Enamelled copper wires must not touch the steel of a stator slot, and this piece keeps them apart. Each slot is 29 mm long. From the stator's axis it runs from radius 46 to 63.1 mm, 3.7 wide at the inner end, widening to 6.1 and closing in a round bottom of 3.1 radius. A strip 3.2 mm wide later closes the inner end between the liner's edges. The wires carry under 50 V but are tested at 550 V, the winding is built to class F (155 °C), and varnish fills it afterwards. Every stator has 36 slots, which makes 144,000 liners a year.

Whatever the liner takes is lost to copper, so I keep it thin: a class F laminate of polyester film and fleece, 0.2 mm thick. Round the slot's wall that covers about 7.5 mm² of 84. It also leaves 3.3 mm between its edges at the inner end, room for the 3.2 mm closing strip.

The section is a plain U, open toward the bore, so the wires can be drawn in. Laid flat it is a strip about 38 mm wide. At 144,000 a year I blank the strips on a steel-rule die and fold each once over a warm form; the slot then holds it in shape.

The liner is 33 mm long and stands out 2 mm at each end of the core. There the wires bend away over the sharp edge of the steel, and the overhang gives 2 mm of creepage.

The model, in CadQuery:

```python
"""Slot liner."""

import math
import cadquery as cq

STACK = 29
SLOTS = 36
TOOTH = 4.3
SLOT_START = 46
SLOT_END = 63.1
LINER, CUFF = 0.2, 2  # thickness, and overhang at each end
SLOT_PITCH = 360 / SLOTS


def slot(inset=0.0):
    """A round-bottomed slot on the x axis between two parallel teeth, or what is left of it inside a lining."""
    lean = math.radians(SLOT_PITCH / 2)
    centre = (SLOT_END + TOOTH / 2) / (1 + math.sin(lean))
    radius = SLOT_END - centre - inset
    near_y = (SLOT_START * math.sin(lean) - TOOTH / 2 - inset) / math.cos(lean)
    far_x, far_y = centre - radius * math.sin(lean), radius * math.cos(lean)
    return (
        cq.Workplane("XY")
        .moveTo(far_x, far_y)
        .lineTo(SLOT_START, near_y)
        .lineTo(SLOT_START, -near_y)
        .lineTo(far_x, -far_y)
        .threePointArc((SLOT_END - inset, 0), (far_x, far_y))
        .close()
        .extrude(STACK / 2 + CUFF, both=True)
    )


outside, inside = slot(), slot(LINER)
liner = outside.cut(inside)

result = liner
```
